Middle part of a prosthetic child's finger. It bends by hand on the steel link before it and carries the next one. Datum: joint axis at mid-thickness; x toward the fingertip, y to the back.

- Inner link: 4 thick, 7 high, its end rounded to 3.5 mm with a square shoulder at the back. The part swings on it from straight to 90° toward the palm.
- Joint hardware along z: square nut 6 x 6 from -2 to -4; square washer 6 x 6 from 2 to 3; springs 6 across to 4.9; screw head 6 across to 5.5; the M2 screw's tip at -4.1. Nut and washer mustn't turn in the part, against 0.29 N m together.
- Outer link: 4 thick, 7 high, from x = 3.5 onward, fixed for good. Its end is the inner link's stop, both straight and at 90°.
- The next segment sweeps a radius of 6.5 mm round x = 15.5.
- Smooth to touch, for indoor play; 200 a year.

This is a fork at one end and a socket at the other, with square pockets inside that no cutter could reach from the slot. Sintered PA12 makes it whole, and it is then smoothed and painted.

The body runs from x = -3.9 to 8, which keeps it clear of the next segment's sweep. It is 11 mm wide at the rear and 10.2 mm at the front, so the screw's head, bevelled at its edge, stands proud of the side by 0.13 mm at the axis and by just over 0.2 mm toward the front.

The slot for the inner link is 4.4 mm wide, 0.2 mm of play a side, so the clamp squeezes steel on bronze and not nylon. Nut and washer go in through this slot and then sideways into square pockets of 6.3 mm, with 0.15 mm of play a side, which stop them from turning. Sintered sizes vary by about 0.2 mm: with 0.08 mm of play a 6.16 mm pocket can come out at 5.96 mm, too tight for its plate, but the 6.3 mm pocket comes out at 6.1 mm or more. Paint narrows it further, so the pockets must be masked for painting, and before the first batch a test print must show that nut and washer slide in. The price is some slack. The nut is glued in, but the washer has to follow its springs and stays loose: it can turn 4.5° each way before its pocket stops it, and almost 8° in a pocket that comes out at 6.5 mm. Until then only the nut's half of the 0.29 N m is certain. The wall outside the nut is about 1.2 mm, and 1.0 mm over the screw's tip. The slot also clears the link's shoulder over the whole 90°. At the front a close pocket, 7.3 x 4.3 mm, takes the outer link, glued in with the finger straight and the link's end hard against the inner link's shoulder. This pocket and the 6.3 mm bore for springs and screw head also have 0.15 mm of play a side, and come out at 7.1 x 4.1 mm and 6.1 mm or more; with 0.08 mm they can come out at 6.96 x 3.96 mm and 5.96 mm, too tight as well. The test print must also take the link, the springs and the screw's head, and pocket and bore must be masked for painting too.

The part in CadQuery (millimetres):

```python
"""Middle segment."""

import math
import cadquery as cq

LEAD_IN = 0.3  # the outer link's pocket begins so far behind the link's end
RUN = 0.3  # room round printed pieces that move
M2_CLEAR = 2.4
ROOT_L, MIDDLE_L, LINK_H, LINK_T = 18.5, 15.5, 7, 4
FORK_PLAY = 0.2
PLATE_W, PLATE_CORNER, NUT_T, WASHER_T = 6, 1, 2, 1
DISC_D = 6
STOP_X = LINK_H / 2 + 0.02
SEGMENT_START, SEGMENT_END, SEGMENT_PALM, SEGMENT_BACK, SEGMENT_W = -3.9, 8, -5, 6.8, 11  # the forks reach back round the joints' nuts
GLUE = 0.15  # play a side of the pockets and the bore, since sintered sizes vary by 0.2
MIDDLE_FLEX = 90


def polar(r, angle):
    return r * math.cos(math.radians(angle)), r * math.sin(math.radians(angle))


def pie(r, start, end):
    """A sector of a circle, as a closed wire."""
    return (
        cq.Workplane("XY")
        .lineTo(*polar(r, start))
        .threePointArc(polar(r, (start + end) / 2), polar(r, end))
        .close()
    )


NUT_Z, STACK_Z = -LINK_T / 2 - NUT_T, LINK_T / 2 + WASHER_T


def fork(flex):
    """The slot for a link's end and the way of its shoulder, with the pockets for nut, washer and springs; the stops, straight and fully bent, lie at STOP_X."""
    depth = LINK_T / 2 + FORK_PLAY
    slot = cq.Workplane("XY").circle(LINK_H / 2 + RUN).extrude(depth, both=True)
    slot = slot.union(pie(STOP_X * math.sqrt(2), 45, 45 + flex).extrude(depth, both=True))
    link = (
        cq.Workplane("XY")
        .polyline([
            (-ROOT_L, -STOP_X), (0, -STOP_X), (0, 0),
            (STOP_X, 0), (STOP_X, STOP_X), (-ROOT_L, STOP_X),
        ])
        .close()
        .extrude(depth, both=True)
    )
    for angle in (0, flex / 2, flex):
        slot = slot.union(link.rotate((0, 0, 0), (0, 0, 1), angle))
    plate = (
        cq.Workplane("XY", origin=(0, 0, NUT_Z - GLUE))
        .rect(PLATE_W + 2 * GLUE, PLATE_W + 2 * GLUE)
        .extrude(STACK_Z - NUT_Z + GLUE + FORK_PLAY)
        .edges("|Z")
        .fillet(PLATE_CORNER + GLUE)
    )
    disc = cq.Workplane("XY").circle(DISC_D / 2 + GLUE).extrude(LINK_H)
    tip = cq.Workplane("XY").circle(M2_CLEAR / 2).extrude(-(2 * RUN - NUT_Z - FORK_PLAY))  # room for the screw's tip
    return slot.union(plate).union(disc).union(tip)


def section(x, width, back):
    """The segment's outline at x, as a sketch for the YZ plane."""
    return (
        cq.Sketch()
        .rect(back - SEGMENT_PALM, width)
        .vertices()
        .fillet(3)
        .reset()
        .moved(cq.Location(cq.Vector((back + SEGMENT_PALM) / 2, 0, x)))
    )


segment = (
    cq.Workplane("YZ")
    .placeSketch(
        section(SEGMENT_START, SEGMENT_W, SEGMENT_BACK),
        section(SEGMENT_END, SEGMENT_W - 0.8, SEGMENT_BACK - 0.4),
    )
    .loft()
    .faces("|X")
    .edges()
    .fillet(0.6)
    .cut(fork(MIDDLE_FLEX))
    .cut(
        cq.Workplane("XY", origin=(STOP_X - LEAD_IN, 0, 0))
        .box(MIDDLE_L, LINK_H + 2 * GLUE, LINK_T + 2 * GLUE, centered=(False, True, True))
    )
)

result = segment
```
